Top member of an air shower's door frame, 800 a year. Dimensions in mm from the doorway's middle, the roof's underside and the outer face, seen from outside.

- Uprights: 716 apart and 70 deep. From 45 deep, their stops stand 18 further into the doorway.
- Door leaf: 40 thick, flush outside, top edge 42 down. Keep a 5 gap above it, and 5 behind it for a seal 10 wide.
- Closer bracket on the outer face: two M5 screws, 89 and 129 left, 15 down. They hold in clinch nuts in a steel plate, 70 × 20 × 3, welded behind the face. Its arm pulls with up to 800 N, an estimate still to be tested.
- Magnetic lock, hung under the head: two M4 screws, 125 and 275 right, 61.5 deep; its lead goes up midway between them, into the roof. They hold in a plate 16 wide, laid inside. A 300 N pull on the handle loads the lock with 300 × 644/556 = 347 N outward.

Indoors, wiped with isopropanol.

The head closes the frame over the leaf and carries both the lock and the closer's bracket. I fold it from laser-cut 1.2 mm DC01, then drill the holes for the lock and its lead, weld it between the uprights and powder coat the frame. The section stays open at the top, so the lock's lead runs straight up into the roof.

The outer face is 37 mm high, which leaves the 5 mm gap over the leaf. The rebate is 45 mm deep, for the 40 mm leaf and 5 mm of seal. An 18 mm step down forms the stop, and its underside, 25 mm deep, carries the lock. Between the bends 17.6 mm of that is flat inside, room for the 16 mm plate.

The head is 716 mm long, but behind the rebate I cut 18 mm off each end. Otherwise its stop would run into those of the uprights. The cut starts at 42.5 mm depth, to clear their bends as well.

Holes are 5.5 mm for the bracket, 4.5 mm for the lock and 8 mm for its lead.

The model, in OpenSCAD:

```openscad
// Frame head.

$fn = 96;

DEPTH = 1000;
ROOM_W = 790;
ROOM_D = 860;
T_FRAME = 1.2;
FRAME_R = 2.5;
X_ROOM = ROOM_W / 2;
FRAME_D = (DEPTH - ROOM_D) / 2;
CLEAR_M4 = 4.5;
CLEAR_M5 = 5.5;
LEAF_W = 706;
LEAF_Z = [62, 1973];
DOOR_GAP = 5;
LEAF_T = 40;
STOP_W = 18;
X_JAMB = LEAF_W / 2 + DOOR_GAP;
Z_HEAD = LEAF_Z[1] + DOOR_GAP;
FRAME_W = X_ROOM - X_JAMB;
REBATE = LEAF_T + DOOR_GAP;
Z_ROOF = Z_HEAD + FRAME_W;
Z_SOFFIT = Z_HEAD - STOP_W;
ARM_T = 8;
Z_ARM = LEAF_Z[1] + 3;
X_SHOE = -109;
SHOE_T = 3;
SHOE_SCREWS = 40;
SHOE_SCREW_Z = 19;
Z_LINK = Z_ARM + ARM_T;
X_LOCK = 200;
LOCK_D = 21;
LOCK_SCREWS = 150;
LEAD_HOLE = 8;
ARMATURE = [130, 33, 10];
ARMATURE_PAD = 1;
LOCK_IN = LEAF_T + ARMATURE_PAD + ARMATURE[2] + LOCK_D / 2;

// A hole that reaches so far to each side of the XY plane.
module hole(d, reach = 5) {
    cylinder(d = d, h = 2 * reach, center = true);
}

// Outer shape of the frame, with its bends; it runs on past x = 0.
module frame_outline() {
    stop = FRAME_W + STOP_W;
    outer_r = FRAME_R + T_FRAME;
    offset(r = -FRAME_R) offset(delta = FRAME_R)
        offset(r = outer_r) offset(delta = -outer_r)
            polygon([
                [FRAME_W, FRAME_D], [-stop, FRAME_D], [-stop, REBATE],
                [-FRAME_W, REBATE], [-FRAME_W, 0], [FRAME_W, 0]
            ]);
}

// Rebated section, from the corner where its face meets the roof's underside.
module frame_section() {
    difference() {
        frame_outline();
        offset(delta = -T_FRAME) frame_outline();
        translate([0, -1]) square([FRAME_W + 1, FRAME_D + 2]);
    }
}

difference() {
    rotate([0, -90, 0])
        linear_extrude(2 * X_JAMB, center = true)
            frame_section();

    // coped round the jambs' stops
    for (i = [-1, 1])
        translate([i * X_JAMB, REBATE - FRAME_R + FRAME_D / 2, 0])
            cube([2 * STOP_W, FRAME_D, 2 * FRAME_D], center = true);

    // shoe screws
    for (i = [-1, 1])
        translate([X_SHOE + i * SHOE_SCREWS / 2, 0, Z_LINK - SHOE_T + SHOE_SCREW_Z - Z_ROOF])
            rotate([90, 0, 0])
                hole(CLEAR_M5);

    // lock screws and lead, in the soffit
    translate([X_LOCK, LOCK_IN, Z_SOFFIT - Z_ROOF]) {
        for (i = [-1, 1])
            translate([i * LOCK_SCREWS / 2, 0, 0])
                hole(CLEAR_M4);
        hole(LEAD_HOLE);
    }
}
```
